At its elbow and wrist the robot arm hinges on short shafts, each put in from outside through a fork ear into a hub. I need one shaft for three places, so 1,800 a year.

Measure inward from the ear's outer face. The ear is 35 mm thick, with a 70 mm bore and six M8 threads on a 92 mm circle. The hub starts at 40 mm. A lip seal for a 70 mm shaft lies from 40 to 50 mm. A taper roller bearing 30210, bore 50 mm, has the back face of its cone at 52 mm and ends at 73.75. Cables pass beyond 78 mm.

The shaft pushes the cone inward. Ground shims on the ear's face, about 1.6 mm thick, set the preload, so a fitter must be able to draw the shaft again without harming cone or seal. The load is up to 26 kN across the bearing, from either side.

Drawing the shaft for its shim rules out a press fit in the cone. The 50 mm seat is therefore ground 0.015 mm under size and slides. Lead-ins of about 2 mm carry the steps past cone and seal lip.

A 70 mm land, 53.6 mm long, fills the ear's bore, runs under the seal, and ends in the shoulder that pushes the cone. That length is the 52 mm to the cone plus the 1.6 mm shim. The cone seat is 22 mm long and ends before the cables.

The bearing's middle is 11 mm from the shoulder, so 26 kN give only 23 MPa in the 50 mm section; the bearing sets the size. 42CrMo4 is stronger than that needs; the land is ground smooth for the lip.

The 110 mm flange, 10 mm thick, has six 9 mm holes, and an M12 thread in the middle takes a puller. Seat, land and the flange's inner face are finished in one set-up, so they run true together.

The part in CadQuery (millimetres):

```python
"""Pivot shaft. z = 0 is the flange's inner face, which rests on the shim, 1.6 mm outside the ear's face; the shaft runs inward along -z."""

import math
import cadquery as cq

LEAD_IN = 0.8
PITCH = {3: 0.5, 4: 0.7, 5: 0.8, 6: 1, 8: 1.25, 10: 1.5, 12: 1.75, 16: 2, 20: 2.5, 24: 3}
CLEAR = {3: 3.4, 4: 4.5, 5: 5.5, 6: 6.6, 8: 9, 10: 11, 12: 13.5, 16: 17.5, 24: 26}
SLIP = -0.03
PUSH = -0.015
HUB_Y = 80
FORK_OUT = 120
TAPER_BORE = 50
SEAL_BORE = 70
SEAL_W = 10
SHAFT_FLANGE, SHAFT_FLANGE_T, SHAFT_CIRCLE = 110, 10, 92
SHIM_T = 1.6


def turned(profile):
    """The profile (r, z) revolved about z."""
    return cq.Workplane("XZ").polyline(profile).close().revolve(360, (0, 0, 0), (0, 1, 0))


def tap_drill(d, depth, pitch):
    """Diameter and depth of the hole under a thread."""
    return round((d - pitch) * 20) / 20, depth + 3 * pitch


SEAL_LAND, CONE_SEAT = FORK_OUT - HUB_Y + SEAL_W + 2, 22
STUB_Z = -SEAL_LAND - CONE_SEAT

bottom = STUB_Z - SHIM_T
shoulder = bottom + CONE_SEAT
seat_r = (TAPER_BORE + PUSH) / 2
land_r = (SEAL_BORE + SLIP) / 2
flange_r = SHAFT_FLANGE / 2

shaft = turned([
    (0, bottom),
    (seat_r - 2, bottom),
    (seat_r, bottom + 2),
    (seat_r, shoulder),
    (land_r - 2.2, shoulder),
    (land_r, shoulder + 2.2),
    (land_r, 0),
    (flange_r - LEAD_IN, 0),
    (flange_r, LEAD_IN),
    (flange_r, SHAFT_FLANGE_T - LEAD_IN),
    (flange_r - LEAD_IN, SHAFT_FLANGE_T),
    (0, SHAFT_FLANGE_T),
])

# flange screws
shaft = (
    shaft.copyWorkplane(cq.Workplane("XY", origin=(0, 0, SHAFT_FLANGE_T)))
    .polarArray(SHAFT_CIRCLE / 2, 0, 360, 6)
    .hole(CLEAR[8])
)

# puller thread
core, deep = tap_drill(12, 20, PITCH[12])
point = core / 2 / math.tan(math.radians(140 / 2))
puller_thread = turned([
    (0, 1),
    (12 / 2, 1),
    (12 / 2, -20),
    (core / 2, -20),
    (core / 2, -deep),
    (0, -deep - point),
]).translate((0, 0, SHAFT_FLANGE_T))

result = shaft.cut(puller_thread)
```
